Steel plates inside an ion source carry screws and rods at a different voltage, up to 170 V. A pair of these parts, one from each face of the plate, has to keep the two apart.

- Plate: 7 mm thick or more, with an 8 mm hole.
- Shank through the middle: 10-32, 4.83 mm across.
- In some places the part also spaces the next plate, exactly 5 mm off the first one.
- Some sit in a round seat of 12.5 mm.
- A nut of 9.53 mm across flats or a disc spring of 10 mm bears on the outer face, with up to 330 N along the axis.
- Even with all play to one side, 1 mm must remain between shank and plate.
- High vacuum, up to about 650 °C, with sputtered metal settling on exposed faces; parts are replaced at service.
- One shape for all places: 2,700 a year.

A ceramic still insulates at 650 °C in vacuum. I choose alumina, pressed, fired and ground on the faces. At 2,700 a year one pressing die pays, and the shape has no undercut, so it leaves the die straight.

It is a 12 mm disc, 5 mm thick, with a 7.6 mm neck that enters the plate's hole. The neck is 3 mm long, so two of them leave 1 mm between their ends in a 7 mm plate and can't meet before the discs seat.

The 5.1 mm bore leaves 0.13 mm round the shank, and the neck 0.2 mm in the hole. With both taken up, about 1.2 mm stays between shank and plate.

The load presses and bends the disc. 330 N on the 48 mm² that bears round the hole is 7 MPa of compression. Bending counts for more: a disc spring may bear at its inner edge, 5.2 mm across, while the plate carries the disc on a ring of 9.6 mm mean diameter. That lever of 2.2 mm gives 330 × 2.2 / (2π) = 116 N mm, and at the bore, 2.55 mm from the axis, without the neck's help, 6 × 116 / (5² × 2.55 × ln(12 / 5.1)) = 12.8 MPa of tension. Alumina takes about 300 MPa in bending, so it holds. The disc's edges are broken by 0.4 mm against chipping.

CAD program (build123d, mm):

```python
"""Insulator."""

from build123d import *

EDGE = 0.4  # broken edges
INSULATOR_D = 12
INSULATOR_BORE = 5.1
INSULATOR_NECK = 7.6
TALL = 5
TALL_NECK = 3
UP = (Align.CENTER, Align.CENTER, Align.MIN)


def disc(d, z0, z1, at=((0, 0),), mode=Mode.ADD):
    with Locations(*[(x, y, z0) for x, y in at]):
        Cylinder(d / 2, z1 - z0, align=UP, mode=mode)


def holes(d, z0, z1, at=((0, 0),)):
    disc(d, z0, z1, at, Mode.SUBTRACT)


def bevel(size, *circles):
    """Chamfers the round edges about the axis that are given as (diameter, height)."""
    chamfer([e for e in edges().filter_by(GeomType.CIRCLE) for d, z in circles
             if abs(e.radius - d / 2) < 0.001 and (e.arc_center - Vector(0, 0, z)).length < 0.001], size)


height = TALL
neck = TALL_NECK

with BuildPart() as insulator:
    disc(INSULATOR_D, 0, height)
    disc(INSULATOR_NECK, -neck, 0)
    holes(INSULATOR_BORE, -neck, height)
    bevel(EDGE, (INSULATOR_D, 0), (INSULATOR_D, height))

result = insulator.part
```
